Two of these carry the top lid of a robot vacuum, 100,000 a year, and must let it swing up by just under 100 degrees although a fixed panel lies between lid and pivot. From the pivot axis, the panel's edge is 9.6 mm to the rear and 3.5 to 6 mm up, and the lid's flat underside starts 12.2 mm to the rear, also 3.5 mm up. The deck gives an opening from 31 mm behind the axis to 4 mm ahead, 15.8 mm wide and free below, with a groove 4.36 mm wide on each side that reaches 11.5 mm from the hinge's middle; the grooves are open at the top, with their floor 2.1 mm below the axis, and once the lid is in, fingers on the panel close them 2.15 mm above it; the lid weighs about 0.2 kg, centred 120 mm behind the axis.

A straight arm would run into the panel, so the hinge is a gooseneck. It drops from the pivot, curves round below the panel's edge and comes up under the lid. The panel's far corner lies 11.3 mm from the axis, so the neck's inner radius is 12 mm and its outer 17. At about 100 degrees the arm comes up under the panel's edge and stops the lid.

The hinge is 15 mm wide, with a 4 mm stub, 3.5 mm long, on each side for the grooves. Its foot is 16 mm long and stands 0.5 mm proud of the lid's underside, to sit in a shallow recess where it is welded.

With the lid held level by its hinges alone, each takes 1 N x 120 mm = 120 N mm. On the 2.9 mm foot that is at most 6 MPa. I choose PC-ABS because it is tougher than ABS and still welds to it. Parted in its middle plane, the piece needs no slides.

CAD program (build123d, mm):

```python
"""Lid hinge. A gooseneck that reaches round the front panel's edge, drawn about its pivot axis, with x ahead and y up"""

from math import acos, asin, atan2, cos, degrees, dist, radians, sin
from build123d import *

DRAFT = 0.6
SIDES = (1, -1)


def polar(r, angle, about=(0, 0)):
    return about[0] + r * cos(radians(angle)), about[1] + r * sin(radians(angle))


SKIN = 79.5
HINGE = (80, 76)
HINGE_WIDE = 15
HINGE_PIN = 4
LID_OPEN = 98


def rect(x0, x1, y0, y1, r=0):
    with BuildSketch() as s:
        with Locations(((x0 + x1) / 2, (y0 + y1) / 2)):
            Rectangle(abs(x1 - x0), abs(y1 - y0))
        if r:
            fillet(s.vertices(), r)
    return s.sketch


def disc(d, *places):
    with BuildSketch() as s:
        with Locations(*places or [(0, 0)]):
            Circle(d / 2)
    return s.sketch


def poly(*corners):
    """A polygon; a third number at a corner rounds it."""
    points = [c[:2] for c in corners]
    turn = sum(a[0] * b[1] - a[1] * b[0] for a, b in zip(points, points[1:] + points[:1]))
    with BuildSketch() as s:
        Polygon(*points[::1 if turn > 0 else -1], align=None)
        for x, y, r in (c for c in corners if len(c) > 2):
            fillet(s.vertices().sort_by_distance((x, y, 0))[0], r)
    return s.sketch


def hull(*circles):
    """The band round circles (centre, radius) that are listed anticlockwise."""
    normals = [degrees(atan2(b[1] - a[1], b[0] - a[0]) - acos((r - q) / dist(a, b))) for (a, r), (b, q) in zip(circles, circles[1:] + circles[:1])]
    with BuildSketch() as s:
        with BuildLine():
            for k, (centre, r) in enumerate(circles):
                start, end, (ahead, q) = normals[k - 1], normals[k], circles[(k + 1) % len(circles)]
                ThreePointArc(*(polar(r, start + (end - start) % 360 * t, centre) for t in (0, 0.5, 1)))
                Line(polar(r, end, centre), polar(q, end, ahead))
        make_face()
    return s.sketch


def slot(a, b, wide):
    return hull((a, wide / 2), (b, wide / 2))


def sector(start, end, r=260):
    return poly((0, 0), *(polar(r, start + (end - start) * k / 4) for k in range(5)))


def drafted(outline, z0, z1, draft=DRAFT):
    way, solids = 1 if z1 > z0 else -1, []
    for face in outline.faces():
        solid = Solid.extrude(Pos(0, 0, z0) * face, (0, 0, z1 - z0))
        if draft:
            walls = [f for f in solid.faces() if abs(f.normal_at().Z) < 0.5]
            solid = solid.draft(walls, Plane((0, 0, z0), z_dir=(0, 0, way)), draft)
        solids.append(solid)
    return solids


def prism(outline, z0, z1, mode=Mode.ADD, draft=DRAFT, on=Plane.XY):
    """Extrudes an outline from z0 to z1; it narrows on the way by the draft."""
    add([on * solid for solid in drafted(outline, z0, z1, draft)], mode=mode)


HINGE_FOOT = (51, 67)

foot = [x - HINGE[0] for x in HINGE_FOOT]
inner, outer, wide = 12, 17, 5
heel = 180 + LID_OPEN - degrees(asin((SKIN - HINGE[1] - wide / 2) / ((inner + outer) / 2)))  # the arm meets the panel when the lid is open
neck = (disc(2 * outer) - disc(2 * inner)) & sector(168, heel, 30) & rect(-20, 5, -20, SKIN - HINGE[1])
outline = neck + slot((0, 0), polar((inner + outer) / 2, heel), wide) + disc(6) + rect(*foot, SKIN - HINGE[1] - 2.4, SKIN - HINGE[1] + 0.5)
with BuildPart() as p:
    for s in SIDES:
        prism(outline, 0, s * HINGE_WIDE / 2)
        prism(disc(HINGE_PIN + 0.04), s * HINGE_WIDE / 2, s * (HINGE_WIDE / 2 + 3.5))

result = p.part
```
